Design the tread for the wheels of a crawler that drives along round sewer pipes of 300 to 600 mm bore.

- It fits an aluminium rim, 92 mm in diameter and 42 mm wide. The rim's outer face is the datum; it stands 105 mm from the crawler's centre plane.
- The next wheel on the same side has its axle 152 mm away and is equal.
- The axle turns at 66 rpm. The crawler must do at least 20 m/min in every bore.
- Each wheel carries about 30 N. One wheel may get the side's whole peak torque, 6 N m.
- The floor is curved, wet and slimy, with grease and grit.
- It must not creep on the rim.
- 240 a year.

A plain cylinder always touches a pipe with its outer edge. So the tread is largest, 145 mm, at 25 mm in from the rim's face, and tapers to 121 mm at its outer side. In a 600 mm pipe it touches near the crest. In a 300 mm pipe it still rides on the edge, at 121 mm and 25 m/min. At 145 mm, the wheels of one side stay 7 mm apart.

Twenty-six round-topped ribs, 9 mm wide at the crest, stand about 7 mm above the body of the tyre. The gaps of about 8 mm between them give slime somewhere to go.

NBR withstands grease. The tyre is pressed and cured onto the primed rim, so the bond takes the torque: 6 N m at 46 mm is 130 N over 11,000 mm2, which is slight. The mould parts at the ribs' crests, the largest diameter, and its halves shut on a cone between the ribs.

The part in CadQuery (millimetres):

```python
"""Tyre."""

import cadquery as cq

RIM_D = 92
TYRE_D, TYRE_AT, TYRE_FACE, BAND_D, CREST_AT, RIBS, RIB_WIDTH = 145, -40, -0.6, 142, -25, 26, 9  # stations from the rim's face

band, crest, half = BAND_D / 2, TYRE_D / 2, RIB_WIDTH / 2

# half section (radius, z)
section = (
    cq.Sketch()
    .polygon([
        (RIM_D / 2, TYRE_AT),
        (band, TYRE_AT),
        (band, -33),
        (66, -30.5),
        (64, -18),
        (53, TYRE_FACE),
        (RIM_D / 2, TYRE_FACE),
        (RIM_D / 2, TYRE_AT),
    ])
    .vertices(cq.selectors.NearestToPointSelector((64, -18, 0)))
    .fillet(12)
    .reset()
    .vertices(cq.selectors.BoxSelector((65, TYRE_AT - 1, -1), (band + 1, -30, 1)))
    .fillet(1)
    .reset()
)
tyre = cq.Workplane("XZ").placeSketch(section).revolve(360, (0, 0, 0), (0, 1, 0))


def rib_section(z, top, w):
    """A round-topped rib section square to z, reaching radius top, with half width w."""
    return (
        cq.Workplane("XY", origin=(0, 0, z))
        .moveTo(50, -w - 1)
        .lineTo(top - w, -w)
        .threePointArc((top, 0), (top - w, w))
        .lineTo(50, w + 1)
        .close()
        .val()
    )


stations = [
    (-34, band - 3, half - 1),
    (-30, band + 0.5, half),
    (CREST_AT, crest, half),
    (-19, crest - 1.5, half),
    (-11, 67, half - 0.3),
    (TYRE_FACE, 60.5, half - 1),
]
rib = cq.Solid.makeLoft([rib_section(*station) for station in stations], True)
ribs = cq.Workplane("XY").polarArray(0, 0, 360, RIBS).eachpoint(lambda loc: rib.moved(loc))

result = tyre.union(ribs)
```
